A field machine's power pack needs a floor. Datum: machine's middle, first bearer; x left, y rearward.

- Bearers: 50 mm wide, 1,910 long, at y = 0, 405, 1,010; M6 threads at x = ±300, ±925.
- Engine, 179 kg with pumps: four M12 mounts at x = 60, 520, y = 500, 910.
- M8 patterns, centre then half spacing: tanks (±415, 165), 188 x 100; valve blocks (±770, 140), 115 x 48; control box (0, 165), 165 x 105; generator (-620, 595), 120 x 80; battery (-620, 885), 120 x 70.
- Mains box, M4 from above: (-560, 430), 101 x 45.
- Tank drains, 36 mm across: 110 left of each tank's centre.
- Hoses rise at (770, 140) and (±770, 330), in bundles 200 x 40.
- M6 earth studs: (-820, 595), (-820, 825), (-118, 273).
- Other hoses and cables need the space ahead of y = -35 and behind y = 1,050.
- Jolts triple all loads. Four a year.

Nearly everything here is a hole in the right place, so the deck is one S355 plate, laser-cut in a single set-up. That puts all the units true to each other without measuring.

The engine decides the thickness. As the pumps overhang, the two mounts beside them bear about 600 N each, and they stand up to 100 mm from a bearer. Tripled by jolts, that is 180 N·m. Spread over some 300 mm of plate, 5 mm thick, it gives about 145 MPa.

The plate measures 1,910 × 1,060 mm and weighs nearly 80 kg. It runs the bearers' full length and stops short of the hoses in front and behind.

Twelve M6 screws hold it down. Their holes are 7 mm, as the outer threads stand 1,850 mm apart on welded bearers. Hoses pass through three slots of 220 × 56 mm, and the drains through 50 mm holes. The mains box's M4 threads are cut in the plate itself. Threads and earth points are masked for powder coating.

The model, in CadQuery:

```python
"""Deck. Here y = 0 lies 255 ahead of the first bearer, so each y is 255 more than in the brief. The deck's top is z = 0; only FLYWHEEL's height is from the ground."""

import cadquery as cq

BOTH = (1, -1)


def grid(xs, ys):
    return [(x, y) for x in xs for y in ys]


def corners(x, y, about=(0, 0)):
    return grid((about[0] + x, about[0] - x), (about[1] + y, about[1] - y))


CLEAR = {3: 3.4, 4: 4.5, 5: 5.5, 6: 6.6, 8: 9, 10: 11, 12: 13.5, 14: 15.5, 16: 17.5}
DECK_BEARER_Y = (255, 660, 1265)
DECK_SCREW_X = (-925, -300, 300, 925)
DECK_X, DECK_Y, DECK_T = 955, (230, 1290), 5
DECK_SCREW_HOLE = 7  # ISO 273 coarse for M6: the outer screws stand 1850 apart
DECK_SLOT, DECK_SLOT_Y = (220, 56), 585  # hoses rise through one behind each valve block, and through one under the left block
FLYWHEEL = cq.Vector(620, 960, 1975)  # the middle of the engine's pump face
ENGINE_FEET = corners(230, 205, (-330, 0))
TANK_AT = (415, 420)
TANK_SCREWS = corners(188, 100)
TANK_BOSS = (36, 12)
TANK_DRAIN = (110, 0)
VALVE_AT = (770, 395)
VALVE_SCREWS = corners(115, 48)
GENERATOR_AT, GENERATOR_SCREWS = (-620, 850), corners(120, 80)
BATTERY_AT = (-620, 1140)
BATTERY_SCREWS = corners(120, 70)
CONTROL_Y = 420
CONTROL_SCREWS = corners(165, 105)
MAINS_AT = (-560, 685)
MAINS_SCREWS = corners(101, 45)
DECK_EARTH = (-820, 850)
BATTERY_EARTH = (-820, 1080)
BOX_EARTH = (-118, 108)


def moved(points, about):
    return [(about[0] + x, about[1] + y) for x, y in points]


def either_side(points, about):
    return [p for s in BOTH for p in moved(points, (s * about[0], about[1]))]


deck = (
    cq.Workplane("XY")
    .moveTo(0, sum(DECK_Y) / 2)
    .rect(2 * DECK_X, DECK_Y[1] - DECK_Y[0])
    .extrude(-DECK_T)
    .edges("|Z")
    .fillet(12)
)
deck = (
    deck.pushPoints([VALVE_AT, *[(s * VALVE_AT[0], DECK_SLOT_Y) for s in BOTH]])
    .slot2D(*DECK_SLOT)
    .cutBlind(-DECK_T)
)
deck = (
    deck.pushPoints(grid(DECK_SCREW_X, DECK_BEARER_Y))
    .hole(DECK_SCREW_HOLE)
    .pushPoints([DECK_EARTH, BATTERY_EARTH, *moved([BOX_EARTH], (0, CONTROL_Y))])
    .hole(CLEAR[6])
    .pushPoints(moved(MAINS_SCREWS, MAINS_AT))
    .hole(4)
    .pushPoints(either_side(VALVE_SCREWS, VALVE_AT) + moved(GENERATOR_SCREWS, GENERATOR_AT) + moved(BATTERY_SCREWS, BATTERY_AT))
    .hole(CLEAR[8])
    .pushPoints(moved(ENGINE_FEET, (FLYWHEEL.x, FLYWHEEL.y)))
    .hole(CLEAR[12])
    .pushPoints(either_side(TANK_SCREWS, TANK_AT) + moved(CONTROL_SCREWS, (0, CONTROL_Y)))
    .hole(CLEAR[8])
    .pushPoints(either_side([TANK_DRAIN], TANK_AT))
    .hole(TANK_BOSS[0] + 14)
)

result = deck
```
